We need the ears that hold the suspension dampers of a small field robot, at both the swing arm and the frame end. A pair, set 24 mm apart, holds each damper eye, which is 23.6 mm wide and 22 mm across, on an M8 bolt; the bolt's axis lies 25 mm from the flat steel wall that the ear stands on. The damper widens to 52 mm at 35 mm from the eye, so stay clear of that. In a hard rut each ear takes 2.65 kN from the bolt toward the wall, leaning up to 20° in the ear's own plane. Mud and dust get everywhere. Eighty a year.

The ear is a flat plate in line with its load, so I cut it by laser from 4 mm S235, which welds straight to the steel wall. The foot is 20 mm long and the plate widens to about 23 mm round the eye, with 10 mm corners.

The worst section is the foot. The load along the plate gives 2,490 N / 80 mm² = 31 MPa. The sideways part, 906 N at 25 mm, adds 85 MPa. Together that is 116 MPa, half the yield. The bolt presses on the hole with 2,650 / (8 x 4) = 83 MPa.

The hole is 8.2 mm for the M8 bolt. It is drilled through both ears of a pair after welding, because weld shrinkage would otherwise put the two out of line. The outline is symmetrical, so one part serves left, right, top and bottom. It reaches only 12 mm past the bolt's axis, well short of where the damper widens. Powder coating follows the welding.

CAD program (CadQuery, mm):

```python
"""Damper lug. The eye is the origin; the foot lies at y = -LUG_RISE."""

import cadquery as cq

LUG_T = 4
LUG_RISE = 25

lug = (
    cq.Workplane("XY")
    .polyline([(-10, -LUG_RISE), (10, -LUG_RISE), (12, 12), (-12, 12)])
    .close()
    .extrude(LUG_T)
    .edges("|Z")
    .edges(">Y")
    .fillet(10)
    .faces(">Z")
    .workplane(origin=(0, 0, LUG_T))
    .hole(8.2)
)

result = lug
```
